The open back of a 4 m high steel storage frame needs diagonal braces that the fitters can also use to pull it square on site. Each brace runs at 55 degrees to the floor between two welded lugs, 20 mm thick, whose outer faces are 2,200 mm apart and whose open slots are cut to suit; it works in tension only, up to 3.7 kN. Behind it the skin's stiffeners pass 8 mm from its axis, past each lug's outer face there are 25 mm of room, and the yearly need is 480.

Only tension counts, so a plain round bar is enough, sawn to length and threaded at both ends. In S235 at 10 mm, the M10 thread's 58 mm² carry 3.7 kN at 64 MPa, and the rod stretches about 0.5 mm. Its 5 mm radius leaves 3 mm to the stiffeners.

The length is 2,229 mm, so each end stands 14 mm beyond its lug: a full nut and a few turns more, well inside the room.

Each thread is 60 mm long. That covers the outer nut, the 20 mm lug and a second nut on the inner face, with about 17 mm to spare for running that nut back. The outer nuts pull the frame square, and the inner ones lock the setting. Small chamfers start the nuts.

The model, in FreeCAD:

```python
"""Tie rod."""

from math import cos, radians, sin

import FreeCAD as App
import Part
from FreeCAD import Vector

BAR_H = 80
PLINTH_Z = 60
BRACE_Z = 2000
TIE_D = 10
TIE_ANGLE = 55
LUG_SEAT = 50
TIE_SPAN = (BRACE_Z - PLINTH_Z - BAR_H - 2 * LUG_SEAT * cos(radians(TIE_ANGLE))) / sin(radians(TIE_ANGLE))
TIE_LEN = round(TIE_SPAN) + 28

rod = Part.makeCylinder(TIE_D / 2, TIE_LEN)
rims = [e for e in rod.Edges if isinstance(e.Curve, Part.Circle)]

result = rod.makeChamfer(0.5, rims)
Part.show(result)
```
